This upper half of a wafer pod's door carries a 19 N loaded cassette, which must find its seat 20.70 mm above the door's underside from 5 mm off, one way round only, and drain its static. From that underside's centre, the cassette's 6.35 mm crossbar lies along y = 0 and its 2 mm skids at x = ±58.2, from y = −55 to 115; the lower half ends at 16 mm height, on 262 x 271.6 mm, with 37 mm filters at (±104, 0) and (±104, −64) between them, and two latch plates with 7.7 mm slots on x = 0 slide 6 mm along y and push up 28 N each at (±57, ±119). The cover's sealing ledge stands at 20.5 mm, its inner wall 5 mm inside the door's outline, a wafer holder slides on an 11.8 x 27.8 mm pad at (0, −108), and pods need 300 a year for openers and far more sold alone. The lower half has a 2.5 mm wall, two long ribs at x = ±81 that end at 13 mm height, gates for the latch tips at x = ±64 in both ends, 23.6 mm wide at the sill, 3 mm spring posts at (75, 62) and (−75, −62), sockets for the port's pins, open at the top, at (0, −116.6) and (±91.7, 115.2), and twenty 3 mm screws from below.

The cassette decides the upper face. Two rails carry its skids at 20.70 mm, and fourteen sloped ribs lead it in. Each slope spans 6 mm, more than the 5 mm asked, and ends in an upright cheek 0.15 mm from crossbar or skid.

Two end stops at y = −78 stand 12 mm above the rails. The skids of a cassette that is set down rightly begin at −55 and miss them; those of a reversed one reach −115, so it stands tilted on them.

A groove with its floor at 17.5 mm leaves 3 mm for a seal under the cover's ledge. The rim inside it tapers by 10° and leads the cover down.

Below, four of the screw bosses, 7.5 mm across, double as guides in the latch plates' slots, and ribs stiffen the 2.5 mm plate. Round seats hold the filters, with 7 mm vents above.

I mould it in dissipative polycarbonate: the pod's numbers pay for the tool, and the cassette's charge can pass.

CAD program (FreeCAD, mm):

```python
"""Door top. The origin is the centre of the door's underside, 16 mm below this part's plate; the base is the door's lower half. Rails and sloped locators seat the cassette's H-bar, to SEMI E19.4."""

import math

import FreeCAD as App
import Part
from FreeCAD import Vector


def slope(angle):
    return math.tan(math.radians(angle))


def corners(x, y):
    return [(x, y), (-x, y), (-x, -y), (x, -y)]


UP = Vector(0, 0, 1)
SIDES = (1, -1)
PANEL_PLAY = 0.2
EDGE_BREAK = 0.5
DRAFT, LEAST_DRAFT = 1, 0.5
REG_SPAN_X = 183.39
REG_SPAN_Y = 231.78
REG_FRONT = 116.59
REG_PINS = [(0, -REG_FRONT), *[(side * REG_SPAN_X / 2, REG_SPAN_Y - REG_FRONT) for side in SIDES]]
WALL = 2.5
ROOT_R = 1
RIB_ROOT_R = 0.7
DOOR_W, DOOR_L, DOOR_R = 262, 271.6, 35  # within the port door of SEMI E19.4
DOME_OUT = -2.5
LATCH_X = 64
WINDOW_PITCH = 15
RIB_T = 1.6
SMALL_PILOT = 2.55
PAD_Y, PAD_W, PAD_L, PAD_T, PAD_R, PAD_TOP = -108, 12, 28, 1.2, 2, 19
PAD_PEG_Y = -104
PAD_PEG_D = 5
PAD_PEG_L = 3
DOOR_SPLIT, DOOR_TOP, DOOR_LIP_TOP, DOOR_RIM_TOP = 16, 18.5, 19.2, 23
DOOR_RIM_PLAY, DOOR_RIM_LEAD = 0.4, 10
GROOVE_OUT, GROOVE_IN, GROOVE_Z, GROOVE_R, GASKET_H = -1.2, -4.6, 17.5, 0.4, 4.4
DOOR_SPIGOT_H, DOOR_SPIGOT_PLAY, DOOR_TOP_BOSS_D, GATE_PLAY, TAB_INSET, TAB_PLAY = 2, 0.3, 7.5, 0.8, 0.9, 0.5
REG_SOCKET_W = 6.7
REG_SOCKET_DEPTH = 16.6
LATCH_Z = 7
LATCH_T = 3
PRONG_W = 7
GATE_W = WINDOW_PITCH + PRONG_W + 2 * GATE_PLAY
LATCH_PLAY = 0.3
LATCH_GUIDES = (50, 88)
DOOR_BOSS_Z = 6.2
CAM_T = 3
CAM_Z = WALL + LATCH_PLAY
CAM_TOP = CAM_Z + CAM_T
SPRING_D = 6
SPRING_POST_D = 3
SPRING_ANCHOR = (75, 62)
SPRING_Z = CAM_TOP + LATCH_PLAY + SPRING_D / 2
SPRING_ANCHORS = corners(*SPRING_ANCHOR)[::2]
TOP_RIBS, TOP_RIB_TO, TOP_RIB_H = [(19, 41), (41, 70)], 82, 3  # they begin beside the latch plates
SEAT_Y, SEAT_L, CRADLE_XS, CHEEK_YS, SEAT_PLAY = 25, 160, (22, 40), (-30, 25, 60), 0.15
LOCATOR_T, LOCATOR_H, LOCATOR_L, LOCATOR_SOLE, CHEEK_H, GATHER = 2, 7, 11, 10, 1.5, 6  # heights over the rails
END_STOP_Y, END_STOP_W, END_STOP_H = -78, 16, 12
BREATHERS = [(side * 104, y) for side in SIDES for y in (0, -64)]
BREATHER_L = 3
FILTER_SEAT_D = 37.2
FILTER_OPEN_D = 33
VENT_D = 7
VENT_R = 10
VENTS, PLENUM_H, PLENUM_POST_D = 6, 0.8, 4
GUIDE_BOSSES = [(0, side * y) for side in SIDES for y in LATCH_GUIDES]
DOOR_SCREWS = GUIDE_BOSSES + corners(41, 124) + corners(73, 109) + corners(113, 118) + corners(120, 23)
CASSETTE_Z = 20.7  # SEMI E19.4
CASSETTE_LEG_X = 57
CROSSBAR_W = 6.35
SKID_W = 2
SKID_X = CASSETTE_LEG_X + 1.2


def joined(arcs):
    """A closed wire of those arcs, with straight lines between them."""
    edges = []
    for arc, following in zip(arcs, arcs[1:] + arcs[:1]):
        edges += [arc, Part.makeLine(arc.valueAt(arc.LastParameter), following.valueAt(following.FirstParameter))]
    return Part.Wire(edges)


def rounded(w, l, r, z):
    centres = corners(w / 2 - r, l / 2 - r)
    return joined([Part.makeCircle(r, Vector(x, y, z), UP, 90 * i, 90 * i + 90) for i, (x, y) in enumerate(centres)])


def slot(w, t, z):
    x = (w - t) / 2
    return joined([Part.makeCircle(t / 2, Vector(x, 0, z), UP, -90, 90), Part.makeCircle(t / 2, Vector(-x, 0, z), UP, 90, 270)])


def bar(w, l, x, y, z0, z1):
    """A moulded rib: w by l at z0, narrowing toward z1."""
    h = abs(z1 - z0)
    inset = h * slope(DRAFT)
    rib = Part.makeWedge(-w / 2, 0, -l / 2, inset - l / 2, inset - w / 2, w / 2, h, l / 2, l / 2 - inset, w / 2 - inset)
    rib.Placement = App.Placement(Vector(x, y, z0), App.Rotation(Vector(1, 0, 0), 90 if z1 > z0 else -90))
    return rib


def peg(d, x, y, z0, z1, draft=LEAST_DRAFT):
    """A moulded boss or core pin: d across at z0, narrowing toward z1."""
    h = abs(z1 - z0)
    return Part.makeCone(d / 2, d / 2 - h * slope(draft), h, Vector(x, y, z0), Vector(0, 0, 1 if z1 > z0 else -1))


def rod(d, x, y, z0, z1):
    return Part.makeCylinder(d / 2, abs(z1 - z0), Vector(x, y, min(z0, z1)))


def floors_at(part, z):
    return [
        face for face in part.Faces
        if isinstance(face.Surface, Part.Plane) and abs(face.Surface.Axis.z) > 0.999999 and abs(face.CenterOfMass.z - z) < 0.01
    ]


def floor_at(part, z):
    """The largest level face at that height."""
    return max(floors_at(part, z), key=lambda face: face.Area)


def roots(face):
    """The edges along which ribs and bosses stand on that face."""
    outer = face.OuterWire
    return [edge for wire in face.Wires if not wire.isSame(outer) for edge in wire.Edges]


def door_plan(z, out=0):
    """The door's outline at height z, stepped out by out."""
    return rounded(DOOR_W + 2 * out, DOOR_L + 2 * out, DOOR_R + out, z)


def hoop(z, h, out, hollow):
    """A ring between two of the door's outlines, h high."""
    outer, inner = [Part.Face(door_plan(z, step)).extrude(Vector(0, 0, h)) for step in (out, hollow)]
    return outer.cut(inner)


def flared(z0, z1, out):
    """A block of the door's outline, stepped out by out at its top, with draft and a rounded lower edge."""
    block = Part.makeLoft([door_plan(z0, out - (z1 - z0) * slope(DRAFT)), door_plan(z1, out)], True, True)
    return block.makeFillet(ROOT_R, [edge for edge in block.Edges if abs(edge.CenterOfMass.z - z0) < 0.001])


def locator(sole, x, y, angle):
    """A rib whose slope leads an edge of the H-bar down to its cheek, at x = 0; a level sole lies before it."""
    crest = CASSETTE_Z + LOCATOR_H
    lean = slope(DRAFT)
    foot = (CASSETTE_Z - DOOR_TOP) * lean
    rise = (LOCATOR_H - CHEEK_H) / GATHER
    cheek = CHEEK_H * lean / (1 - rise * lean)  # where the drafted cheek meets the slope
    side = [
        (-sole - foot, DOOR_TOP), (-sole, CASSETTE_Z), (0, CASSETTE_Z), (cheek, CASSETTE_Z + CHEEK_H + rise * cheek),
        (GATHER, crest), (LOCATOR_L - LOCATOR_H * lean, crest), (LOCATOR_L + foot, DOOR_TOP),
    ]
    side = Part.makePolygon([Vector(px, -LOCATOR_T, pz) for px, pz in side + side[:1]])
    wedge = Part.Face(side).extrude(Vector(0, 2 * LOCATOR_T, 0))
    low, high = LOCATOR_T / 2 + foot, LOCATOR_T / 2 - LOCATOR_H * lean
    end = [(-low, DOOR_TOP), (low, DOOR_TOP), (high, crest), (-high, crest)]
    end = Part.makePolygon([Vector(-sole - 1, py, pz) for py, pz in end + end[:1]])
    wedge = wedge.common(Part.Face(end).extrude(Vector(sole + LOCATOR_L + 2, 0, 0)))
    return wedge.rotated(Vector(0, 0, 0), UP, angle).translated(Vector(x, y, 0))


spigot, tab = -WALL - DOOR_SPIGOT_PLAY, DOOR_L / 2 - TAB_INSET - RIB_T / 2
peg_floor, sleeve = PAD_TOP - PAD_T - PAD_PEG_L - PANEL_PLAY, SPRING_Z + SPRING_D / 2 + LATCH_PLAY

top = Part.makeLoft([door_plan(DOOR_SPLIT), door_plan(DOOR_LIP_TOP, -(DOOR_LIP_TOP - DOOR_SPLIT) * slope(DRAFT))], True, True)
rim_out = DOME_OUT - WALL - DOOR_RIM_PLAY
rim_lead = (DOOR_RIM_TOP - DOOR_LIP_TOP) * slope(DOOR_RIM_LEAD)
rim = Part.makeLoft([door_plan(DOOR_LIP_TOP, rim_out), door_plan(DOOR_RIM_TOP, rim_out - rim_lead)], True, True)  # leads the shell in
top = top.fuse(rim).cut(flared(DOOR_TOP, DOOR_RIM_TOP, DOME_OUT - 2 * WALL))
top = top.makeFillet(EDGE_BREAK, [edge for edge in top.Edges if abs(edge.CenterOfMass.z - DOOR_RIM_TOP) < 0.001])
top = top.cut(hoop(GROOVE_Z, GASKET_H, GROOVE_OUT, GROOVE_IN))
ledge = min(floors_at(top, DOOR_LIP_TOP), key=lambda face: face.BoundBox.XLength)
top = top.makeFillet(GROOVE_R, floor_at(top, GROOVE_Z).Edges + roots(ledge))

seats = [bar(WALL, SEAT_L, side * SKID_X, SEAT_Y, DOOR_TOP, CASSETTE_Z) for side in SIDES]
for side in SIDES:
    # the soles of each pair overlap under the crossbar
    seats += [locator(CROSSBAR_W, end * x, side * (CROSSBAR_W / 2 + SEAT_PLAY), side * 90) for end in SIDES for x in CRADLE_XS]
    seats += [locator(LOCATOR_SOLE, side * (SKID_X + SKID_W / 2 + SEAT_PLAY), y, 0 if side > 0 else 180) for y in CHEEK_YS]
# a cassette that is turned about stands on these end stops with its skids, and the shell won't go down
stop_top = CASSETTE_Z + END_STOP_H
inset = (stop_top - DOOR_TOP) * slope(DRAFT)
end_stop = Part.makeLoft([slot(END_STOP_W, WALL, DOOR_TOP), slot(END_STOP_W - 2 * inset, WALL - 2 * inset, stop_top)], True, True)
seats += [end_stop.translated(Vector(side * SKID_X, END_STOP_Y, 0)) for side in SIDES]
top = top.multiFuse(seats).removeSplitter()
top = top.makeFillet(RIB_ROOT_R, roots(floor_at(top, DOOR_TOP)))

pad = Part.Face(rounded(PAD_W, PAD_L, PAD_R, PAD_TOP - PAD_T)).extrude(Vector(0, 0, PAD_T))
hollows = [pad.translated(Vector(0, PAD_Y, 0))]
# a blind boss for the pad's peg
ribs = [peg(PAD_PEG_D + 2 * RIB_T, 0, PAD_PEG_Y, DOOR_SPLIT, peg_floor - RIB_T)]
hollows.append(rod(PAD_PEG_D, 0, PAD_PEG_Y, peg_floor, PAD_TOP))
# tabs that close the gates over the latch tips
for x, y in corners(LATCH_X, tab):
    ribs.append(bar(GATE_W - 2 * GATE_PLAY, RIB_T, x, y, DOOR_SPLIT, LATCH_Z + LATCH_T + TAB_PLAY))
# ribs under the cassette's rails; they rest on the base's two long ribs
for start, rib_y in TOP_RIBS:
    for x, y in corners((start + TOP_RIB_TO) / 2, rib_y):
        ribs.append(bar(TOP_RIB_TO - start, RIB_T, x, y, DOOR_SPLIT, DOOR_SPLIT - TOP_RIB_H))
for x, y in DOOR_SCREWS:  # the four on the middle line guide the latch plates
    ribs.append(peg(DOOR_TOP_BOSS_D, x, y, DOOR_SPLIT, DOOR_BOSS_Z))
    hollows.append(peg(SMALL_PILOT, x, y, DOOR_BOSS_Z, DOOR_TOP - RIB_T))
for x, y in BREATHERS:  # the filters' seats, and the vents that let air in until the gasket parts
    ribs.append(peg(FILTER_SEAT_D + 2 * RIB_T, x, y, DOOR_SPLIT, DOOR_SPLIT - BREATHER_L))
    hollows.append(rod(FILTER_SEAT_D, x, y, DOOR_SPLIT, DOOR_SPLIT - BREATHER_L))
    plenum = rod(FILTER_OPEN_D, x, y, DOOR_SPLIT, DOOR_SPLIT + PLENUM_H)
    hollows.append(plenum.cut(rod(PLENUM_POST_D, x, y, DOOR_SPLIT, DOOR_TOP)))
    for i in range(VENTS // 2):  # at x = 104 they open under the cassette, at x = -104 beside it
        angle = math.radians(120 + i * 180 / (VENTS // 2))
        hollows.append(rod(VENT_D, x + VENT_R * math.cos(angle), y + VENT_R * math.sin(angle), DOOR_SPLIT, DOOR_TOP))
for x, y in SPRING_ANCHORS:  # sleeves steady the springs' posts and keep the hooks on them
    ribs.append(peg(SPRING_POST_D + 2 * RIB_T, x, y, DOOR_SPLIT, sleeve))
    hollows.append(peg(SPRING_POST_D + PANEL_PLAY, x, y, sleeve, DOOR_SPLIT))
# a spigot locates it in the base's rim
spigot_z, gap = DOOR_SPLIT - DOOR_SPIGOT_H, GATE_W + 2 * RIB_T
gates = [Part.makeBox(gap, DOOR_L, DOOR_SPIGOT_H, Vector(side * LATCH_X - gap / 2, -DOOR_L / 2, spigot_z)) for side in SIDES]
ribs += hoop(spigot_z, DOOR_SPIGOT_H, spigot, spigot - RIB_T).cut(gates).Solids
top = top.multiFuse(ribs).removeSplitter().cut(hollows)
top = top.makeFillet(RIB_ROOT_R, roots(floor_at(top, DOOR_SPLIT)))
# the ends of the registration sockets
top = top.cut([peg(REG_SOCKET_W, x, y, DOOR_SPLIT, REG_SOCKET_DEPTH, 60) for x, y in REG_PINS])

result = top
Part.show(result)
```
